Behind a toy robot's smoked visor, something must hide the inside of the head and lead light from the eye panel to the visor. Taking the centre of the head's ball as datum (x across, y back, z up), the part lies between the shell's recess at 49.4 mm radius and the visor's back at 50.8 mm, inside an outline 90.6 mm wide from z -20.8 to 29.8 at 54 mm radius, whose sides draw in to 86.4 mm at the visor's back. The panel stands at y -26.8 and its lit window is 59 mm wide, from z -8 to 23; the shell's opening is 4.3 mm larger all round, less where the shell's bosses for pegs and rim tabs reach into it; those of the two upper tabs come down to z 26.1 at x ±15. The shell has 2.3 mm holes at x, z (±35.6, 7) and (±19, -13.6), ending inside at y -27.5 and -38. Eight rim tabs of 6 x 1.2 mm pass straight back at (±15.4, -19.5), (±40, -12.5), (±39.5, 17) and (±15, 28). The visor is bonded to it and must survive a 90 N pull; 50,000 a year.

A loose border and a separate light shaft would leave a joint for light to leak through, so I make them one moulding in black ABS. The border is a 1.4 mm curved layer that fills the gap between recess and visor, and gives the visor a bonding face that is, measured along the curve, about 15 mm wide at the sides and 8 mm at the bottom. Along the top it is only 2 mm wide, so the glue there must be a thin bead, or it is squeezed into the lit window.

The shaft has 1.4 mm walls and starts with the panel's own window. Up to the visor it flares by about 0.8 mm at each side, 2.4 mm at the top and 1.8 mm at the bottom. The eyes can then be seen from above, where a standing child looks from, and the shaft comes off the mould. A flare of 2.7 mm at the top would bring the shaft within about 0.02 mm of the shell's two upper tab bosses, where mouldings need 0.15 mm, so it could jam before the border seats. With 2.4 mm it clears them by 0.2 mm and keeps its full wall.

Four 2 mm pegs pass through the shell and are heat-staked to heads of 3.4 mm, 0.7 mm thick. That needs no screws and no room in front. Notches open to the outer edge let the rim's tabs through. A small flat on the lower edge keeps the gate's stub off the next piece.

The model, in CadQuery:

```python
"""Face mask. Its four pegs end in heat-staked heads; as moulded, they stand out of the shell by stud instead."""

import math
import cadquery as cq

DRAFT = 0.6  # bosses, ribs and bores
PLAY = 0.15  # a side, between mouldings
FAR = 60  # beyond every skin
VISOR_OUT = (45.3, 29.8, 7.5, -20.8, 2.5, 4.8)
VISOR_IN = (42.8, 27.5, 7.5, -18.3, 2.5, 4.6)
WINDOW = (29.5, 23, 6.5, -8, 4.2, 3.5)
RIM_R, VISOR_R, MASK_R, RECESS_R, RECESS_BACK_R = 54, 52.4, 50.8, 49.4, 47.6
FACE_APEX_X, FACE_APEX_Z = 30, 400  # how far behind the centre the recess's walls would meet, across and in height
RIM_TABS, TAB_SHARE = (20, 52, 116, 160), 0.58  # degrees round the outline from its bottom, to either side: 31 mm apart
RIM_TAB_W, RIM_TAB_T, STAKE_RIM, STAKE_T, STAKE_BOSS = 6, 1.2, 0.7, 0.7, 2.2
MASK_PEGS, MASK_PEG_D = [(-35.6, 7, -27.5), (35.6, 7, -27.5), (-19, -13.6, -38), (19, -13.6, -38)], 2  # x, z and the y of the staked head
GATE_FLAT = 0.3  # on the lower edges of rim, visor and mask, keeps their gates off the next piece
PANEL_Y = -27
TUNNEL_FLARE = (1.5, 3.6, 2)  # side, top and bottom; the top clears the shell's upper tab bosses
TUNNEL_WALL = 1.4


def slope(degrees):
    return math.tan(math.radians(degrees))


def peg(tip, root, d, draft=DRAFT):
    """A boss, pin or cored hole: d across at its tip, growing toward its root."""
    tip = cq.Vector(*tip)
    way = cq.Vector(*root) - tip
    if draft:
        return cq.Solid.makeCone(d / 2, d / 2 + way.Length * slope(draft), way.Length, tip, way)
    return cq.Solid.makeCylinder(d / 2, way.Length, tip, way)


def ball(radius):
    """A ball round the helmet's centre, with its seam at the back."""
    return cq.Workplane("XY").sphere(radius).rotate((0, 0, 0), (0, 0, 1), 90)


def squircle(outline, grow=0.0, count=48):
    """Points (x, z) round an outline of the face, starting at the bottom."""
    half, top, mid, bottom, full_above, full_below = outline
    points = []
    for k in range(count):
        sin, cos = math.sin(math.tau * k / count), -math.cos(math.tau * k / count)
        high, full = (top - mid + grow, full_above) if cos > 0 else (mid - bottom + grow, full_below)
        reach = (abs(sin) ** full + abs(cos) ** full) ** (-1 / full)
        points.append(((half + grow) * reach * sin, mid + high * reach * cos))
    return points


def loop(points, y):
    edge = cq.Edge.makeSpline([cq.Vector(x, y, z) for x, z in points], periodic=True, parameters=list(range(len(points) + 1)))
    return cq.Wire.assembleEdges([edge])


def face_wedge(outline, grow=0.0):
    """The funnel that cuts an outline out of the helmet's ball, nearly square to the skin at the sides."""
    mid, loops = outline[2], []
    spots = [(x, -math.sqrt(RIM_R ** 2 - x * x - z * z), z) for x, z in squircle(outline, grow)]
    for level in (-14, -FAR):
        loops.append(loop([(x * (FACE_APEX_X - level) / (FACE_APEX_X - y), mid + (z - mid) * (FACE_APEX_Z - level) / (FACE_APEX_Z - y)) for x, y, z in spots], level))
    return cq.Solid.makeLoft(loops, True)


def funnel_spot(x, z, radius):
    """Where the funnel's line through a point of an outline meets a ball of that radius."""
    spot = cq.Vector(x, -math.sqrt(RIM_R ** 2 - x * x - z * z), z)
    inward = cq.Vector(-x / (FACE_APEX_X - spot.y), 1, (VISOR_OUT[2] - z) / (FACE_APEX_Z - spot.y)).normalized()
    near = -spot.dot(inward)
    return spot + inward * (near - math.sqrt(near ** 2 - RIM_R ** 2 + radius ** 2))


def rim_tabs():
    """For each tab of the rim: the plane of its staked head, with x along the rim and the normal to the front, and its root."""
    tabs, outlines = [], (squircle(VISOR_IN, count=360), squircle(VISOR_OUT, count=360))
    for angle in (hand * angle for angle in RIM_TABS for hand in (1, -1)):
        before, root, after = (funnel_spot(*(a + (b - a) * TAB_SHARE for a, b in zip(*(line[angle + k] for line in outlines))), MASK_R) for k in (-3, 0, 3))
        y = STAKE_BOSS - math.sqrt(RECESS_BACK_R ** 2 - root.x ** 2 - root.z ** 2)
        tabs.append((cq.Plane(origin=(root.x, y, root.z), xDir=(after.x - before.x, 0, after.z - before.z), normal=(0, -1, 0)), root))
    return tabs


def tunnel(grow):
    """The flared shaft from the eye panel out through the mask."""
    half, top, mid, bottom, *full = WINDOW
    side, up, down = TUNNEL_FLARE
    return cq.Solid.makeLoft([loop(squircle((half + s * side, top + s * up, mid, bottom - s * down, *full), grow), PANEL_Y - s * (VISOR_R + PANEL_Y)) for s in (0, 0.25, 0.5, 0.75, 1)])


def face_layer(outer, inner, outline, grow):
    """A cap between two balls, with an outline of the face."""
    return cq.Workplane(obj=face_wedge(outline, grow)).intersect(ball(outer)).cut(ball(inner))


def gate_flat(piece):
    """The piece with its lowest edge cut flat."""
    level = piece.val().BoundingBox().zmin + GATE_FLAT
    return piece.cut(cq.Workplane("XY", origin=(0, 0, level)).rect(2 * FAR, 2 * FAR).extrude(-FAR))


stud = 0

mask = cq.Workplane(obj=tunnel(TUNNEL_WALL))
for x, z, y in MASK_PEGS:
    mask = mask.union(peg((x, y + stud, z), (x, -FAR, z), MASK_PEG_D - 2 * stud * slope(DRAFT)))
mask = (
    mask.intersect(ball((MASK_R + RECESS_R) / 2))
    .union(face_layer(MASK_R, RECESS_R, VISOR_OUT, -0.05))
    .cut(tunnel(0))
)
mask = gate_flat(mask)
if not stud:
    for x, z, y in MASK_PEGS:
        mask = mask.union(peg((x, y, z), (x, y + STAKE_T, z), MASK_PEG_D + 2 * STAKE_RIM, 0))
for seat, root in rim_tabs():  # open notches pass the rim's tabs
    outward = math.copysign(1, seat.yDir.dot(root - cq.Vector(0, 0, VISOR_OUT[2])))
    notch = (
        cq.Workplane(seat)
        .center(0, outward * RIM_TAB_T)
        .rect(RIM_TAB_W + 4 * PLAY, 3 * RIM_TAB_T + 4 * PLAY)
        .extrude(20)
        .edges("|Y")
        .fillet(0.5)
    )
    mask = mask.cut(notch)

result = mask
```
